The battery of a small aircraft that climbs nose up lies on a flat tray and must not slide. Four of these parts hold it: one at each end and one on each side.

- Battery: a hard case 49 mm wide, 62 mm high and 158 mm long, with its edges rounded to 2 mm. With the instruments strapped on it, it weighs 1.7 kg.
- Tray: 3 mm thick, with a slot for each part, 3.2 mm wide, that takes a 22 mm tab. The slots place the parts' faces against the case.
- Load: full thrust gives 22 m/s², so the rear one takes 37 N from the case, square to its face. Ignore the straps.
- A live connector enters the battery's rear end. Its underside is 22 mm above the tray.
- The battery is lifted out upwards.
- Make 200 a year.

One shape can do all four places if it is flat and symmetrical. I rout it from 3 mm phenolic laminate, which insulates beside the connector and bonds into the tray.

The upright is 34 mm wide and 14 mm high, 8 mm below the connector. Its upper corners are rounded to 5 mm so that they do not scratch a hand. The top edge stays square: the battery's own round edges lead it in between the four faces. Below, a tab 22 mm wide and 3 mm long fills the tray's thickness, and the shoulders beside it rest on the tray. Round reliefs of 3.2 mm at the tab's corners let those shoulders sit flat.

The tab's root is the weakest section. If the battery pressed only on the top edge, it would see 37 x 14 = 518 N mm, or 518 / (22 x 3² / 6) = 16 MPa. That is small for this laminate, so no gusset or bracket is needed.

The model, in CadQuery:

```python
"""Battery stop."""

import cadquery as cq

SLIP = 0.2  # play of printed and routed fits
SHEET = 3
SLOT = SHEET + SLIP
TAB_W = 22

tab = TAB_W / 2
shoulder = tab + SLOT

# A tab on the lower edge, with a relief in each shoulder for the cutter.
result = (
    cq.Workplane("XY")
    .moveTo(-tab, -SHEET)
    .lineTo(tab, -SHEET)
    .lineTo(tab, 0)
    .threePointArc((tab + SLOT / 2, SLOT / 2), (shoulder, 0))
    .lineTo(17, 0)
    .lineTo(17, 14)
    .lineTo(-17, 14)
    .lineTo(-17, 0)
    .lineTo(-shoulder, 0)
    .threePointArc((-tab - SLOT / 2, SLOT / 2), (-tab, 0))
    .close()
    .extrude(SHEET)
    .edges("|Z and >Y")
    .fillet(5)
)
```
